Children push this button to open a drinking tap outdoors. Measured from the barrel's front face, a fixed 24 mm sleeve reaches out to 24.5 mm, guides the button and must stop it after 3 mm of travel; the valve stem's shoulder waits at 27.5 mm, with a 4.94 mm hexagon 2.3 mm long beyond it, tapped M3 for a screw with a 9 mm washer. A 13.9 mm cap, 4 mm deep in the button and held by a 13 x 1.5 mm O-ring, hides the screw. The push is about 20 N but may reach 200 N, often off centre, and 3,000 are made a year.

Hands and weather call for metal that keeps its looks when scratched, so the button is turned from 316 bar and given a satin finish.

Its 24.2 mm bore is 23.5 mm deep and overlaps the sleeve by 20.5 mm at rest, which keeps it straight under an off-centre push. The bore's floor lands on the sleeve's end after 3 mm, so a 200 N push bypasses the stem. The rim is then still 1 mm clear of the barrel.

The floor is 2.5 mm thick with a broached 5 mm hexagon. It is 0.2 mm thicker than the stem's hexagon is long, so the screw clamps it firmly. The hexagon also lets a hand on the button hold the stem while the screw is turned.

The outside flares from 28.5 mm towards a 33 mm corner, which a 6 mm radius rounds off; this leaves it 32 mm at its widest, a broad face for a small hand. The cap's seat is 14 mm wide and 4 mm deep, with a 15.9 mm groove for its O-ring.

CAD program (CadQuery, mm):

```python
"""Button. Its origin is the middle of its open rim, 4 mm out from the barrel's front face at rest; z points outwards, to the pushed face."""

import math

import cadquery as cq

BUTTON_D = 33
BUTTON_RIM_D = 28.5
BUTTON_L = 30
BUTTON_R = 6
BUTTON_WEB, BUTTON_PLAY = 2.5, 0.2
DRIVE_AF = 5
DRIVE_PILOT = 5.1
CAP_D = 14
CAP_EDGE = 0.25
CAP_SEAT_L = 4
CAP_GROOVE_D, CAP_GROOVE_W, CAP_GROOVE_AT = 15.9, 2.2, 2  # the button holds the O-ring that the cap snaps through
BUTTON_BORE_L = BUTTON_L - CAP_SEAT_L - BUTTON_WEB
SLEEVE_D = 24

button = (
    cq.Workplane("XZ")
    .polyline([(0, 0), (BUTTON_RIM_D / 2, 0), (BUTTON_D / 2, BUTTON_L), (0, BUTTON_L)])
    .close()
    .revolve(360, (0, 0, 0), (0, 1, 0))
    .faces(">Z")
    .edges()
    .fillet(BUTTON_R)
)

bore = cq.Workplane("XY").circle((SLEEVE_D + BUTTON_PLAY) / 2).extrude(BUTTON_BORE_L)
button = button.cut(bore)  # its floor is the stop of the stroke

button = button.faces(">Z").workplane().cboreHole(DRIVE_PILOT, CAP_D, CAP_SEAT_L)

groove = (
    cq.Workplane("XY", origin=(0, 0, BUTTON_L - CAP_SEAT_L + CAP_GROOVE_AT - CAP_GROOVE_W / 2))
    .circle(CAP_GROOVE_D / 2)
    .extrude(CAP_GROOVE_W)
)
drive = cq.Workplane("XY").polygon(6, DRIVE_AF / math.cos(math.pi / 6)).extrude(BUTTON_L)
button = button.cut(groove).cut(drive)

button = button.faces("<Z").edges().chamfer(CAP_EDGE)
button = button.faces(">Z").edges(cq.selectors.RadiusNthSelector(0)).chamfer(CAP_EDGE)

result = button
```
